Design the lid of the equipment bay in the nose of a research aircraft. It comes off before every flight for access and must lie flush with the skin.

Datum: front edge of the opening on the centreline, x aft, heights from the nose-tip line. The opening is 637 long. Its sill falls evenly from +5 to -12. The body's half width grows from 91 in front to 150 behind, at a widest line 17 to 26 below the sill. The crown rises from 103 to 184.

Six M4 inserts sit behind the skin line, three a side, at x 80, 345 and 606, heights 16, 12 and 6. They are held in rims along the sill, and a ring lies under the first 35 of the lid; rims and ring are 2.15 below the outer surface. The next cover starts at x 640 and tucks a lip 12 long under this one, 2.25 below the outer surface. That cover is 715 long and about 265 wide and has no screws: this lid holds down its front end, and another cover its rear end. Instruments reach height 156 at x 530.

Suction is about 1 kPa at 50 m/s. Sun, dry weather. One a year.

The lid is a large, deep, double-curved shell that carries its own air load and half of the next cover's: 1 kPa over roughly 0.17 m² is 170 N, under 30 N a screw, and half of 0.19 m² adds 95 N at the crown of the rear edge. That falls mostly on the rear pair, which takes about 80 N a screw, or 10 MPa where the screw bears on a 2 mm wall. Taken as a bare arch of 150 radius, the last 150 of the lid bends under 0.18 × 95 × 150 = 2600 N mm, which gives 26 MPa, about half of what PC-ABS bears. A 2 mm PC-ABS wall is strong enough without ribs, and paint protects it from the sun.

It is not stiff enough. With 2300 MPa for PC-ABS and 100 mm⁴ for the wall, the same arch springs up by 0.019 × 95 × 150³ / (2300 × 100) = 26 mm at the crown. Even a tenth of that is out of line, so the lid as drawn does not stay flush in flight. It must get a hoop of 6 mm plywood, 20 deep, bonded inside, just ahead of the lip and above the rims, which reach height 80 there. The hoop has 4000 mm⁴, and with 5000 MPa for plywood the same sum gives 0.3 mm. Pull the crown with 95 N before the first flight to see that it stays in line.

The mould is nearly 200 deep at the rear and about doubles the sheet's area, so the 2 mm wall is formed from 4 mm sheet; a 2 mm sheet would end near 1.

The sill lies above the body's widest line, so the sides lean inward all the way up and the part lifts straight off its mould. The trimmed edge is one flat plane parallel to the sill, 0.8 above it, which makes the cut simple.

Both ends are square to that plane and so lean aft by 1.5 degrees. I stop the rear end 4 short of the opening's length, which keeps the crown about 2 clear of the next cover while still lying over its lip. Apart from the hoop it still needs, the inside is left bare, because the ring and the rims leave it only 2.15, and that lip 2.25. Six plain 4.5 holes take the M4 screws with room for the trim's scatter.

The model, in build123d:

```python
"""Front cover. The tables count x from the nose tip, 215 ahead of the opening's front edge.

The part is built on the plane of its trimmed edge, 0.8 above the sill: its origin is at the opening's front edge,
5.8 above the nose-tip line, and its x axis falls aft with the sill by 1.5 degrees."""

import functools
import math
from bisect import bisect
from build123d import *

HULL = [
    (0, 0, 0, 0, 0, 2.0, 2.0),
    (49, 44, 49, -46, -1, 2.0, 2.0),
    (215, 91, 103, -83, -12, 2.0, 2.1),
    (440, 124, 145, -109, -24, 2.2, 2.6),
    (650, 142, 169, -123, -33, 2.3, 3.0),
    (855, 150, 184, -130, -38, 2.7, 3.2),
    (1050, 149, 187, -128, -32, 3.2, 3.2),
    (1300, 138, 176, -117, -16, 3.1, 3.1),
    (1500, 126, 162, -106, -5, 2.7, 2.9),
    (1820, 107, 138, -87, 8, 2.5, 2.6),
    (2120, 91, 118, -71, 14, 2.3, 2.4),
    (2430, 82, 103, -65, 15, 2.2, 2.3),
    (2700, 77, 94, -65, 15, 2.2, 2.3),
    (3300, 67, 92, -65, 15, 2.4, 2.3),
]
TAIL_CONE = [
    (3225, 69, 111, -65, 22, 4.0, 2.3),
    (3270, 66, 99, -60, 20, 3.6, 2.3),
    (3345, 49, 67, -38, 15, 3.0, 2.2),
    (3400, 27, 37, -14, 11, 2.4, 2.1),
    (3433, 10, 18, 1, 10, 2.0, 2.0),
    (3441, 3, 13, 7, 10, 2.0, 2.0),
]
SHELL = 2
SEAM_DRAFT = 0.035
NOSE_JOINT = 215
BAY_END = 852
SILL_FRONT = 5
SILL_REAR = -12
COVER_SCREWS = [(295, 16), (560, 12), (821, 6)]
COVER_GAP = 0.8


def blend(rows, at, scale=math.sqrt):
    """The row at this place, on curves that pass through the given rows and never overshoot them."""
    keys, at = [scale(r[0]) for r in rows], scale(at)
    k = min(max(bisect(keys, at) - 1, 0), len(rows) - 2)

    def rate(j):
        return [(b - a) / (keys[j + 1] - keys[j]) for a, b in zip(rows[j], rows[j + 1])]

    def slope(j):
        if j in (0, len(rows) - 1):
            return rate(min(j, len(rows) - 2))
        return [2 * p * q / (p + q) if p * q > 0 else 0 for p, q in zip(rate(j - 1), rate(j))]

    h = keys[k + 1] - keys[k]
    t = (at - keys[k]) / h
    return [(1 + 2 * t) * (1 - t) ** 2 * a + t * (1 - t) ** 2 * h * p + t * t * (3 - 2 * t) * b + t * t * (t - 1) * h * q
            for a, b, p, q in zip(rows[k], rows[k + 1], slope(k), slope(k + 1))][1:]


def solve(error, low, high):
    """Where error changes its sign."""
    rising = error(high) > 0
    for _ in range(36):
        middle = (low + high) / 2
        low, high = (low, middle) if (error(middle) > 0) == rising else (middle, high)
    return (low + high) / 2


def steps(a, b, count):
    return [a + (b - a) * k / count for k in range(count + 1)]


def closed(*edges):
    """A wire through these edges, with straight lines across the gaps between them."""
    out = []
    for a, b in zip(edges, edges[1:] + edges[:1]):
        out.append(a)
        if (a @ 1 - b @ 0).length > 1e-5:
            out.append(Edge.make_line(a @ 1, b @ 0))
    return Wire(out)


def curve(points):
    return Edge.make_spline([Vector(p) for p in points], parameters=list(range(len(points))))


hull_row = functools.cache(lambda x, cone: blend(TAIL_CONE if cone else HULL, x))


def hull_yz(x, turn, cone=False):
    width, top, low, mid, full_top, full_low = hull_row(x, cone)
    full, high = (full_top, top - mid) if turn > 0 else (full_low, mid - low)
    c, s = abs(math.cos(turn)), abs(math.sin(turn))
    r = (c ** full + s ** full) ** (-1 / full)
    return width * r * c, mid + math.copysign(high * r * s - SEAM_DRAFT * width * r * c * s * s, turn)


def hull_point(x, turn, depth=0, cone=False):
    """A point of the right side, so deep under the skin; turn runs from -pi/2 at the keel to pi/2 at the spine."""
    y, z = hull_yz(x, turn, cone)
    (y0, z0), (y1, z1) = hull_yz(x, max(turn - 1e-4, -math.pi / 2), cone), hull_yz(x, min(turn + 1e-4, math.pi / 2), cone)
    run = math.hypot(y1 - y0, z1 - z0)
    ny, nz = (z1 - z0) / run, (y0 - y1) / run
    ya, za = hull_yz(x + 0.25, turn, cone)
    depth *= math.hypot(1, 4 * ((ya - y) * ny + (za - z) * nz))
    return Vector(x, 0 if abs(turn) > math.pi / 2 - 1e-6 else y - depth * ny, z - depth * nz)


def turn_at(x, z, depth=0, cone=False):
    return solve(lambda a: hull_point(x, a, depth, cone).Z - z, -math.pi / 2, math.pi / 2)


def on_hull(x, turn, depth=0, cone=False):
    """A place on the right side: x along the fuselage, z out of the skin."""
    p = hull_point(x, turn, 0, cone)
    aft = hull_point(x + 1, turn, 0, cone) - hull_point(x - 1, turn, 0, cone)
    out = (hull_point(x, turn + 0.01, 0, cone) - hull_point(x, turn - 0.01, 0, cone)).cross(aft).normalized()
    return Plane(p - out * depth, x_dir=aft, z_dir=out).location


def hull_curve(x, depth=0, cone=False):
    return [hull_point(x, a, depth, cone) for a in steps(-math.pi / 2, math.pi / 2, 20)]


def stations(x0, x1, pitch=50):
    return [pitch * k for k in range(math.floor(x0 / pitch - 0.1), math.ceil(x1 / pitch + 0.1) + 1)]


@functools.cache
def hull_wall(x0, x1, outer, inner):
    """The right half of a wall between two depths, a little past these stations."""
    return Solid.make_loft([closed(curve(hull_curve(x, outer)), curve(hull_curve(x, inner)[::-1])) for x in stations(x0, x1)])


def between(x0, x1, y0=-400, y1=400, z0=-400, z1=400):
    return Solid.make_box(x1 - x0, y1 - y0, z1 - z0, Plane((x0, y0, z0)))


HEAD = (Align.CENTER, Align.CENTER, Align.MAX)


def side_screw(x, z, depth=0):
    return on_hull(x, turn_at(x, z), depth)


SILL_SLOPE = math.degrees(math.atan((SILL_FRONT - SILL_REAR) / (BAY_END - NOSE_JOINT)))
SILL_PLANE = Pos(NOSE_JOINT, 0, SILL_FRONT + COVER_GAP) * Rot(0, SILL_SLOPE, 0)
FRONT_COVER_L = BAY_END - NOSE_JOINT - 4
FRONT_COVER_HOLES = [SILL_PLANE.inverse() * side_screw(*p, -1) for p in COVER_SCREWS]

with BuildPart() as cover:
    add(SILL_PLANE.inverse() * hull_wall(NOSE_JOINT, BAY_END, 0, SHELL))
    add(between(COVER_GAP, FRONT_COVER_L, z0=0), mode=Mode.INTERSECT)
    with Locations(*FRONT_COVER_HOLES):
        Cylinder(2.25, 6, align=HEAD, mode=Mode.SUBTRACT)
    mirror(about=Plane.XZ)

result = cover.part
```
